This gear turns the head of a serving robot through 45 degrees each way. Heights are from the top face of the neck's upper ball bearing, which lies right below it.

- Shaft: a hollow spindle with a 30.01 mm journal. A shoulder on it, 34 mm across, comes down at 22 mm; the gear passes that thrust to the bearing.
- Bearing: inner ring 34.2 mm across outside, outer ring from 37.8 mm. Only the inner ring turns.
- Pinion: acetal, 32 teeth, module 1, 20 degrees, from 2 to 10 mm up, with its axis 40 mm away.
- A 6 mm spring pin runs out radially from the spindle at 16.5 mm. It locks gear and spindle together.
- Torque at the neck: 2.7 N m at peak.
- Nothing may reach beyond 32 mm from the axis.
- It runs dry, indoors.
- 30 a year.

With 32 teeth on the pinion and 40 mm between axes, the gear must have 48. At peak torque a tooth carries 2,700/24 = 113 N. Over the 8 mm that mesh, that is about 113/(8 x 1 x 0.4) = 35 MPa, so aluminium is ample, and acetal runs dry against it.

The teeth are 1 mm wider than the pinion at each side, so small height errors don't matter. They are 0.15 mm thinner than nominal, for backlash.

Below them a boss, 33 mm across and 1 high, touches only the bearing's inner ring. Above them a 45 mm hub, 11 high, gives the pin 7.5 mm of wall to sit in. It stays just under the 45.5 mm root circle, so the hob can run out over it. In all the gear is 22 mm high and fills the space under the shoulder.

The bore is 0.05 mm over the journal: the gear slides on by hand, and the pin does the driving. The teeth are hobbed on that bore, to run true with it.

The part in build123d (millimetres):

```python
"""Neck gear."""

from math import acos, cos, pi, radians, sin, tan
from build123d import *

THICK = 5
COLUMN_Z1 = 1085
NECK_PLATE_TOP = COLUMN_Z1 + THICK
NECK_BEARING = (30, 42, 7)  # 61806
HOUSING_HEIGHT = 45
JOURNAL = NECK_BEARING[0] + 0.01
GEAR_PLAY = 0.05
MODULE = 1
GEAR_TEETH = 48
BACKLASH = 0.15
GEAR_Z, GEAR_BOSS, GEAR_WIDTH, GEAR_HUB = NECK_PLATE_TOP + HOUSING_HEIGHT, (33, 1), 10, (45, 11)
GEAR_HEIGHT = GEAR_BOSS[1] + GEAR_WIDTH + GEAR_HUB[1]
PEG_Z = GEAR_Z + GEAR_HEIGHT - GEAR_HUB[1] / 2
PEG = (6, 30)
UP = (Align.CENTER, Align.CENTER, Align.MIN)


def facing(at, way):
    """The place of something whose z axis points that way."""
    return Plane(at, z_dir=way).location


def rods(diameter, length, places, way, mode=Mode.ADD):
    """Round bosses or bores that start at these places and run that way."""
    with Locations(*[facing(at, way) for at in places]):
        Cylinder(diameter / 2, length, align=UP, mode=mode)


def gear_outline(teeth):
    """Involute teeth, 20 degrees, the first one on +x."""
    pitch = MODULE * teeth / 2
    base, root, tip = pitch * cos(radians(20)), pitch - 1.25 * MODULE, pitch + MODULE
    involute = lambda r: tan(a := acos(min(base / r, 1))) - a
    half = lambda r: (pi * MODULE / 2 - BACKLASH) / (2 * pitch) + involute(pitch) - involute(r)
    point = lambda r, a: (r * cos(a), r * sin(a))
    with BuildSketch() as outline:
        with BuildLine():
            for k in range(teeth):
                a, step = 2 * pi * k / teeth, 2 * pi / teeth
                for side in (-1, 1):
                    ThreePointArc(*[point(r, a + side * half(r)) for r in (root, pitch, tip)])
                Line(point(tip, a - half(tip)), point(tip, a + half(tip)))
                Line(point(root, a + half(root)), point(root, a + step - half(root)))
        make_face()
    return outline.sketch


with BuildPart() as gear:
    Cylinder(GEAR_BOSS[0] / 2, GEAR_BOSS[1], align=UP)
    extrude(Pos(0, 0, GEAR_BOSS[1]) * gear_outline(GEAR_TEETH), GEAR_WIDTH, dir=(0, 0, 1))
    rods(*GEAR_HUB, [(0, 0, GEAR_BOSS[1] + GEAR_WIDTH)], (0, 0, 1))
    Hole((JOURNAL + GEAR_PLAY) / 2)
    rods(PEG[0], GEAR_HUB[0], [(0, 0, PEG_Z - GEAR_Z)], (0, -1, 0), Mode.SUBTRACT)

result = gear.part
```
